Behind a robot's elbow, wires form a loop that opens and closes as the forearm rolls. Please design the cover over it; a fitter takes it off to reach the plugs.

Datum is the housing's flat rear face, at the centre of four M4 threads, 76 apart in height and 116 in width. The face is about 124 high × 158 wide. The opening to be covered is 84 high × 96 wide, its middle 2 above the datum. The wiring takes up 110 in width and 100 in height, and stands up to 28 proud of the face. An 8 mm bundle leaves at the left-hand side, seen from behind, at mid-height, lying on the face.

There is no load beyond a knock. The wires carry 200 V, so the cover must not feed a flame. Indoors, up to 40 °C, in view of the public. Yearly need: 1,000.

A thousand a year of a rounded, visible shell justifies a simple mould. PC-ABS of V0 grade takes knocks, resists flame and is moulded in colour, so it needs no paint.

The shell is 120 high, 154 wide and 38 deep. With a 2.5 mm wall it leaves 35.5 inside, against 28 for the wires. Its sides lean in by 1 over the first 24, then slope more steeply to a smaller crown, so it leaves the mould freely.

The four screws sit in deep wells. Each well's floor is 3 thick and lies on the housing, so tightening a screw doesn't bend the shell. The well walls are only 1.2 thick, to limit sink marks outside.

A notch 14 wide and 12 high lets the bundle out. It is open at the rim, so the mould needs no slide.

The model, in CadQuery:

```python
"""Rear cover. The origin is the brief's datum; Z leaves the housing's face, X points up and Y to the left, seen from behind."""

import math
import cadquery as cq

CLEARANCE = {3: 3.4, 4: 4.5, 5: 5.5, 6: 6.6, 8: 9, 10: 11, 12: 13.5, 16: 18}

REAR_COVER_SCREWS = (76, 116)
REAR_COVER_ROWS = [(0, 120, 154, 34), (24, 118, 152, 33), (38, 96, 130, 24)]  # height, across, along, corner
COVER_WALL, COVER_BLEND, WELL_FLOOR = 2, 5, 3
LEAD_NOTCH = 14


def quarter_panel(z, x, y, radius):
    """A quarter of a rounded rectangle, from its centre to its sides at x and y."""
    bend = radius * (1 - math.sqrt(0.5))
    return (
        cq.Workplane("XY", origin=(0, 0, z))
        .lineTo(x, 0)
        .lineTo(x, y - radius)
        .threePointArc((x - bend, y - bend), (x - radius, y))
        .lineTo(0, y)
        .close()
    )


def flat(*points):
    return cq.Face.makeFromWires(cq.Wire.makePolygon([cq.Vector(*p) for p in points], close=True))


def screw_wells(height, wall):
    """Sunk screw seats of a moulded cover: their outside with a wall, their hollow without."""
    floor = 0 if wall else WELL_FLOOR
    return (
        cq.Workplane("XY", origin=(0, 0, floor))
        .rarray(*REAR_COVER_SCREWS, 2, 2)
        .circle(4 + wall)
        .extrude(height - floor, taper=-1)
    )


def blend_steps(body, heights, radius):
    """Rounds the knee and the crown of the cover's quarter."""
    for z in heights:
        rim = cq.selectors.BoxSelector((1, 1, z - 0.1), (100, 100, z + 0.1))
        body = body.edges(rim).fillet(radius)
    return body


def rear_cover_body(wall):
    rows = [(z - wall * k / 2, u / 2 - wall, v / 2 - wall, r - wall) for k, (z, u, v, r) in enumerate(REAR_COVER_ROWS)]
    panels = [quarter_panel(*row) for row in rows]
    bottom, top = rows[0][0], rows[-1][0]

    faces = [cq.Face.makeFromWires(panels[0].val()), cq.Face.makeFromWires(panels[-1].val())]
    # the two planes of symmetry
    faces.append(flat((0, 0, bottom), *[(x, 0, z) for z, x, y, r in rows], (0, 0, top)))
    faces.append(flat((0, 0, bottom), *[(0, y, z) for z, x, y, r in rows], (0, 0, top)))
    # the sides and the corner of each step
    for k in range(len(rows) - 1):
        (z1, x1, y1, r1), (z2, x2, y2, r2) = rows[k], rows[k + 1]
        faces.append(flat((x1, 0, z1), (x1, y1 - r1, z1), (x2, y2 - r2, z2), (x2, 0, z2)))
        faces.append(flat((0, y1, z1), (x1 - r1, y1, z1), (x2 - r2, y2, z2), (0, y2, z2)))
        low, high = (p.edges("%CIRCLE").val() for p in panels[k : k + 2])
        faces.append(cq.Face.makeRuledSurface(low, high))

    quarter = cq.Workplane(obj=cq.Solid.makeSolid(cq.Shell.makeShell(faces)))
    quarter = blend_steps(quarter, [row[0] for row in rows[1:]], COVER_BLEND - wall)
    half = quarter.union(quarter.mirror("YZ"))
    return half.union(half.mirror("XZ"))


height = REAR_COVER_ROWS[-1][0]

notch = (
    cq.Workplane("XY", origin=(0, REAR_COVER_ROWS[0][2] / 2, 0))
    .placeSketch(cq.Sketch().rect(LEAD_NOTCH, 16).vertices().fillet(1))
    .extrude(LEAD_NOTCH - 2, taper=3)
)
hollow = rear_cover_body(2.5).union(notch).cut(screw_wells(height, 0.6 * COVER_WALL))

screw_holes = (
    cq.Workplane("XY")
    .rarray(*REAR_COVER_SCREWS, 2, 2)
    .circle(CLEARANCE[4] / 2)
    .extrude(WELL_FLOOR)
)
outside = rear_cover_body(0).cut(screw_wells(height + 1, 0)).cut(screw_holes)

result = outside.cut(hollow)
```
